Three planets carry the output torque of a small gearhead, between a sun and a fixed ring. Design the planet; 3,000 are needed a year.

- Gearing: sun of 18 teeth and ring of 60, module 0.6, pressure angle 20 degrees.
- Each planet turns on a fixed ceramic pin, 5 mm m6, that stands 11.7 mm from the main axis.
- The faces on either side, a carrier and a thrust washer, are 10.2 mm apart.
- At peak each pin takes 322 N, so each mesh 161 N. The load reverses.
- Speed on the pin: 1,217 rpm.
- Greased once, for life. Play between the teeth should be small, but they must never bind.

The planet has to fill the space between sun and ring: (60 − 18) / 2 = 21 teeth, which also puts its centre at 0.6 × 39 / 2 = 11.7 mm. The tip diameter is 13.8 mm.

I make it 10 mm wide, which leaves 0.1 mm at each face. Tooth bending at peak is about 161 / (10 × 0.6 × 0.33) = 81 MPa, modest for a case-hardened tooth. The surface matters more, since these teeth and the bore rub for life on one filling of grease. So it is 16MnCr5: turned, hobbed, case hardened and ground.

The bore is 5.04 mm and runs directly on the pin with about 0.03 mm of clearance for grease. A needle bearing 9 mm across would leave a rim of about 1 mm under the teeth; the plain bore leaves 3 mm.

The teeth are thinned by 0.04 mm so that they don't bind. Chamfers of 0.3 mm at the tips and the bore take off the sharp edges.

The part in CadQuery (millimetres):

```python
"""Output planet."""

import math
import cadquery as cq

LEAD_IN = 0.3
MODULE, PRESSURE_ANGLE, BACKLASH = 0.6, 20, 0.04
PLANET_TEETH = 21
PLANET_D = MODULE * (PLANET_TEETH + 2)
OUTPUT_FACE = 10
PIN_D = 5
PLANET_BORE = PIN_D + 0.04


def polar(r, degrees):
    return (r * math.cos(math.radians(degrees)), r * math.sin(math.radians(degrees)))


def involute_flank(teeth, root_d, tip_d, thinner):
    """(radius, degrees from the middle of the tooth) from root to tip."""
    pitch_r, angle = MODULE * teeth / 2, math.radians(PRESSURE_ANGLE)
    base_r = pitch_r * math.cos(angle)
    half = (math.pi * MODULE / 2 - thinner) / (2 * pitch_r) + math.tan(angle) - angle
    start = max(base_r, root_d / 2)
    radii = [start + (tip_d / 2 - start) * (k / 4) ** 1.5 for k in range(5)]
    return [(r, math.degrees(half - math.tan(math.acos(base_r / r)) + math.acos(base_r / r))) for r in radii]


def toothed(teeth, root_d, tip_d, thinner):
    """An involute outline with a tooth on +x."""
    flank, step = involute_flank(teeth, root_d, tip_d, thinner), 360 / teeth
    foot = flank[0][1] + 1.5
    wheel = cq.Workplane("XY").moveTo(*polar(root_d / 2, -foot))
    for middle in (k * step for k in range(teeth)):
        rising = [polar(r, middle - a) for r, a in flank]
        falling = [polar(r, middle + a) for r, a in reversed(flank)]
        wheel = (
            wheel.lineTo(*rising[0])
            .spline(rising[1:], includeCurrent=True)
            .threePointArc(polar(tip_d / 2, middle), falling[0])
            .spline(falling[1:], includeCurrent=True)
            .lineTo(*polar(root_d / 2, middle + foot))
            .threePointArc(polar(root_d / 2, middle + step / 2), polar(root_d / 2, middle + step - foot))
        )
    return wheel.close()


teeth = PLANET_TEETH
face = OUTPUT_FACE

blank = (
    cq.Workplane("XY")
    .circle(PLANET_D / 2)
    .circle(PLANET_BORE / 2)
    .extrude(face)
    .edges("%CIRCLE")
    .chamfer(LEAD_IN)
)

result = blank.intersect(
    toothed(teeth, MODULE * (teeth - 2.5), MODULE * (teeth + 2.3), BACKLASH).extrude(face)
)
```
